- Floor of a drone's battery bay, on which the fuselage frames are also lined up during bonding.
- Carries four batteries in two rows, 19.4 kg in all, each 205 x 82 mm. Row centres at x -325 and x -120 (x aft). Design for 3 g.
- Frames support it at x -606, -340, -73, 40 and 184. The middle three have windows 174 mm wide, flat-bottomed at floor level. The front frame (6 mm thick) and the rear one (9 mm) can each take a tab 80 mm wide.
- A removable equipment sled, 160 mm wide, lies on it from x -17 aft. Four M4 screws from below hold it, at x 28 and 138, y ±25. Eighteen screw heads under the sled must pass as it slides 10 mm forward to unplug.
- A battery stop is screwed down from above at x -440, y ±66, with M4 thumb screws.
- A 25 mm strap at x -365, drawn tight round the floor and the two front batteries (the lift batteries), holds these down.
- Every gram counts. 40 a year.

At 3 g the batteries press with 571 N over 410 mm of length. The longest gap between frames is 265 mm, so the floor bends with about 12 N m. Flat 2 mm sheet with lightening windows would see some 240 MPa and yield. With both edges folded up 16 mm it sees about 45 MPa. So it is a laser-cut channel in 5052-H32, which folds well at a 2 mm inside radius.

It is 173 mm wide, which leaves 0.5 mm a side in the frames' windows and 169 mm inside for two batteries. An 80 mm tab at each end sets the height of the end frames, and the front one also centres its frame.

Ten windows of 74 x 48 mm take out weight under and ahead of the batteries. Eighteen slots, 8 mm wide and 10 mm between centres, let the sled's screw heads travel; a few of them run into each other. The stop's holes are 5.4 mm, for clinch nuts, because 2 mm of aluminium is too thin for an M4 thread.

CAD program (build123d, mm):

```python
"""Battery tray."""

from build123d import *

SUB = Mode.SUBTRACT
SIDES = (-1, 1)
PLAY = 0.1  # between the two lift batteries
PLY = 6
FIREWALL = 9
GEAR_PLY = 9
TRAY = 2
BAY_FRAME_X = -612
FIREWALL_X = 245
FLOOR_HALF = 86.5
FLOOR_TAB = 40
FLANGE = 16
SLED_SCREWS = [(x, side * 25) for x in (28, 138) for side in SIDES]
PACK = (205, 82)
CRUISE_PACK_X = -120
LIFT_PACK_X = CRUISE_PACK_X - PACK[0]
PACK_GAP = 2
RACK = (84, 30, 30)
RACK_NOSE = (72, 22, 9)
RACK_FLANGE = (116, 12, 3)
MAIN_X = -95
MAIN_SLEEVE = (44, 40.1)
MAIN_WEB_X = MAIN_X + MAIN_SLEEVE[0] / 2
GEAR_XS = (-336, 188)


def block(x0, x1, y0, y1, z0, z1):
    return Solid.make_box(x1 - x0, y1 - y0, z1 - z0, Plane((x0, y0, z0)))


def corners(a, b):
    return [(i * a, j * b) for i in SIDES for j in SIDES]


GEAR_FRAME_XS = [x - GEAR_PLY / 2 for x in GEAR_XS]
RACK_XS = (MAIN_WEB_X - RACK_FLANGE[1] - RACK_FLANGE[2], FIREWALL_X + FIREWALL - RACK_FLANGE[1])  # mouths of the trays' sockets
FLOOR_END = GEAR_FRAME_XS[1]
RACK_DRAW = RACK_NOSE[2] + 1
STOP_X = LIFT_PACK_X - PACK[0] / 2
STOP_SCREW_X = 12
STOP_SCREW_Y = 66
STOP_SCREWS = [(STOP_X - STOP_SCREW_X, side * STOP_SCREW_Y) for side in SIDES]
FLOOR_START, BEND_R, CLINCH_HOLE = BAY_FRAME_X + PLY, 2, 5.4
FLOOR_TABS = [(BAY_FRAME_X, FLOOR_START, FLOOR_TAB), (FLOOR_END, FLOOR_END + GEAR_PLY, FLOOR_TAB)]


def unit_holes(tray):
    return [(x + dx, y + dy) for on, _, (x, y), holes in UNITS if on == tray for dx, dy in holes]


def floor_openings():
    with BuildSketch() as holes:
        with Locations(*[(x - RACK_DRAW / 2, y) for x, y in unit_holes("cruise") if x < FLOOR_END + GEAR_PLY]):  # the heads under the sled slide in these
            SlotCenterToCenter(RACK_DRAW, 8)
        for points, d in ((SLED_SCREWS, 4.5), (STOP_SCREWS, CLINCH_HOLE)):
            with Locations(*points):
                Circle(d / 2)
        with Locations(*[(x + dx, y) for x in (LIFT_PACK_X, CRUISE_PACK_X) for dx, y in corners(50, 41)], *[(-540, side * 41) for side in SIDES]):
            RectangleRounded(74, 48, 12)
    return holes.sketch


def pair(x, y=0):
    return ((-x, -y), (x, y))


BOARD_HOLES = corners(45, 33)
PACK_YS, LIFT_PACK_YS = ([side * (PACK[1] + gap) / 2 for side in SIDES] for gap in (PACK_GAP, PLAY))  # the strap draws the lift batteries together
UNITS = [("payload", "GNSS receiver", (-872, 0), pair(15)), ("payload", "GNSS receiver", (-645, 0), pair(15)), ("payload", "Airspeed sensor", (-820, 0), pair(0, 11)),
         ("payload", "Radio", (-816, -37), pair(22)),
         ("avionics", "Autopilot", (-176, 52), pair(38, 15)), ("avionics", "Board spacer", (-280, 38), BOARD_HOLES),
         ("avionics", "Lift fuse", (-285, -39), pair(28)), ("avionics", "Lift contactor", (-200, -42), pair(18)), ("avionics", "Precharge resistor", (-137, -70), pair(19)),
         ("avionics", "Lift power module", (-285, -13), pair(18)), ("avionics", "Regulator", (-285, -70), pair(24)),
         ("avionics", "Key fuse", (-240, -62), pair(6)), ("avionics", "Precharge diode", (-137, -54), pair(8)),
         *[("cruise", "Battery socket", (0, y), pair(0, 11)) for y in PACK_YS],
         ("cruise", "Cruise fuse", (100, -62), pair(28)), ("cruise", "Cruise contactor", (95, -8), pair(18)), ("cruise", "Precharge resistor", (166, -8), pair(19)),
         ("cruise", "Cruise power module", (62, 62), pair(18)), ("cruise", "Cruise controller", (153, 54), pair(44)), ("cruise", "Regulator", (176, -60), pair(24)),
         ("cruise", "Key fuse", (132, -40), pair(6)), ("cruise", "Precharge diode", (172, -29), pair(8)),
         *[(tray, "Tray plug", (x - 0.5 - RACK[2] / 2, 0), pair(0, 30)) for tray, x in zip(("avionics", "cruise"), RACK_XS)]]
x0 = FLOOR_START
x1 = FLOOR_END
half = FLOOR_HALF
openings = floor_openings()
tabs = FLOOR_TABS

with BuildPart() as tray:
    with BuildSketch(Plane.YZ.offset(x0)):
        for inset, mode in ((0, Mode.ADD), (TRAY, SUB)):
            with Locations((0, 30)):
                RectangleRounded(2 * (half - inset), 60 - 2 * inset, BEND_R + TRAY - inset, mode=mode)
        with Locations((0, FLANGE + 30)):
            Rectangle(200, 60, mode=SUB)
    extrude(amount=x1 - x0)
    for start, end, y in tabs:
        add(block(start, end, -y, y, 0, TRAY))
    extrude(openings, amount=TRAY, mode=SUB)

result = tray.part
```
